Each axle of a small tracked robot has two gearboxes, and this piece joins them to each other and to the deck. Datum is the deck's upper face on the robot's centre line, under the gearboxes' screws. The gearboxes' inner faces stand at x = ±31.2. Each has two M3 screws coming 8.2 mm through at heights 2.5 and 20 mm, which end in lock nuts 5.5 mm across flats and 4 mm high, and a peg 4 mm in diameter and 2 mm long at height 11.25 mm, 9.25 mm towards the axle. The 3 mm deck has windows 8.8 × 11.3 mm at x = ±26.95, and slots for 2.9 × 13 mm tapping screws at x = ±14, so that the axle can slide 0.5 mm either way. Another deck lies 30 mm up, and leads cross between. Both tracks together pull up to 8.7 N along the robot; each motor reacts with 0.06 N m. 300 a year.

One piece across both gearboxes keeps the two shafts in line when the axle is slid to set the tracks. It has nut pockets facing sideways and a beam between two uprights, which suits printing in PETG. It prints on its side, so beam and cheeks bend along the layers.

The beam is 10 mm wide and 11 mm high, which leaves room for leads above it. A cheek 8.5 mm thick and 24.5 mm high backs each gearbox up past its upper screw. The motor's reaction is only 60 / 17.5 = 3.4 N at each screw.

The nuts slide into pockets 5.8 mm wide that keep them from turning, behind 2 mm of wall. A 3 mm thick ear reaches out to the gearbox's peg and locates it. Under each cheek a keel goes 2.6 mm into the deck's window and guides the sliding. It stops 0.4 mm short of the underside, so the screws can clamp the bridge down.

CAD program (build123d, mm):

```python
"""Motor bridge."""

import math
from build123d import *

BOX_H, BOX_W = 22.5, 18.8
BOX_BOLT_X, BOX_BOLT_GAP = 20.5, 17.5
MODULE = 0.5
STAGES = [(8, 24), (9, 36), (15, 30), (15, 30)]  # pinion and wheel of each mesh
GEAR_PIN_X = -MODULE * sum(STAGES[-1]) / 2
BOX_PEG_D = 4
SHEET = 3
SLOT_PLAY = 0.3
BRACKET_X = 51.5
BRIDGE_W, BRIDGE_H, BRIDGE_SCREW_X = 10, 11, 14
CHEEK_T, CHEEK_H, KEEL_H, NUT_WALL = 8.5, 24.5, 2.6, 2
EAR_T, EAR_R = 3, 4  # round the gearbox's peg
BRACKET_HOLE = 3.6  # clearance for the gearboxes' M3 screws
PILOT_D = 2.3
NUT_AF = 5.5
NUT_H = 4
MOTOR_X = BRACKET_X - SHEET / 2 - BOX_W / 2
CHEEK_X = MOTOR_X - BOX_W / 2  # the gearboxes' inner faces
FLIP = Rot(180, 0, 0)

# Ties an axle's two gearboxes to each other and to the deck, and holds their nuts; the axle lies toward +y
peg_y, flat = BOX_BOLT_X + GEAR_PIN_X, (NUT_AF + SLOT_PLAY) / 2
corner = flat / math.cos(math.pi / 6)
with BuildPart() as bridge:
    with BuildSketch(Plane.XZ) as section:
        Rectangle(CHEEK_X, BRIDGE_H, align=(Align.MIN, Align.MIN))
        with Locations((CHEEK_X, -KEEL_H)):
            Rectangle(CHEEK_T, KEEL_H + CHEEK_H, align=(Align.MAX, Align.MIN))
        fillet(section.vertices().filter_by_position(Axis.Y, BRIDGE_H, BRIDGE_H).sort_by(Axis.X)[-1], 3)
    extrude(amount=BRIDGE_W / 2, both=True)
    chamfer(bridge.edges().group_by(Axis.Z)[0], 0.5)
    with BuildSketch(Plane.YZ.offset(CHEEK_X)):  # ear
        with Locations((0, BOX_H / 2)):
            SlotCenterPoint((peg_y / 2, 0), (peg_y, 0), 2 * EAR_R)
    extrude(amount=-EAR_T)
    with Locations(Plane.YZ.offset(CHEEK_X)), Locations((peg_y, BOX_H / 2)):
        CounterSinkHole((BOX_PEG_D + SLOT_PLAY) / 2, BOX_PEG_D / 2 + 0.5, EAR_T, counter_sink_angle=90)
    with BuildSketch(Plane.YZ.offset(CHEEK_X - NUT_WALL)):  # the nuts slide into these pockets, which keep them from turning
        with Locations((0, BOX_H / 2)), GridLocations(0, BOX_BOLT_GAP, 1, 2):
            Polygon((-BRIDGE_W, -flat), (corner / 2, -flat), (corner, 0), (corner / 2, flat), (-BRIDGE_W, flat), align=None)
    extrude(amount=-NUT_H - SLOT_PLAY, mode=Mode.SUBTRACT)
    with Locations(Plane.YZ.offset(CHEEK_X)), Locations((0, BOX_H / 2)), GridLocations(0, BOX_BOLT_GAP, 1, 2):  # TT gearbox fixing
        CounterSinkHole(BRACKET_HOLE / 2, BRACKET_HOLE / 2 + 0.4, CHEEK_T + 1, counter_sink_angle=90)
    with Locations(Pos(BRIDGE_SCREW_X, 0) * FLIP):
        CounterSinkHole(PILOT_D / 2, PILOT_D / 2 + 0.4, counter_sink_angle=90)
    mirror(about=Plane.YZ)

result = bridge.part
```
